- Closes the hull side of a track's front wheel, so that stones and mud do not pack into its hollow.
- Datum: the wheel's axis and its flat inner face.
- The hollow lies between radius 27 and 58. Outside it, the rim has six M3 threads on a 128 mm circle.
- The belt runs over this part too. Its tooth tips pass at radius 69.8, and its edge lies 3 mm out from the wheel's face.
- A 42 mm bearing sits in the hub and must come out with this part in place.
- A fixed 46 mm collar on the axle ends 5 mm from the wheel's face.
- Turns with the wheel at 120 rpm, in water and grit; no load but knocks.
- Quantity: 80 a year.

This is a cover and not a belt flange, because the belt passes over its edge. A flat ring of 3 mm 5052, laser-cut and painted, is enough.

The outside diameter is 139 mm, which leaves 0.3 mm under the tooth tips. The bore is 48 mm. That lets the 42 mm bearing through, yet still overlaps the hub by 3 mm all round and closes the hollow.

At 3 mm the ring ends flush with the belt's edge and stays 2 mm clear of the fixed collar. The six M3 screws are countersunk, so no heads stand out towards the hull to catch stones. The countersink takes about 1.7 mm of the thickness and leaves a straight land under each head.

The model, in CadQuery:

```python
"""Idler disc."""

import cadquery as cq

DISC_D, DISC_T, DISC_PCD, DISC_SCREWS = 139, 3, 128, 6
CLEARANCE = {3: 3.4, 4: 4.5, 5: 5.5, 6: 6.6, 8: 9, 10: 11}

bore = 48
m = 3
head = 1.12 * m  # ISO 10642

disc = (
    cq.Workplane("XY")
    .circle(DISC_D / 2)
    .circle(bore / 2)
    .extrude(DISC_T)
    .faces(">Z")
    .workplane(origin=(0, 0, DISC_T))
    .polarArray(DISC_PCD / 2, 0, 360, DISC_SCREWS)
    .cskHole(CLEARANCE[m], 2 * head, 90)
)

result = disc
```
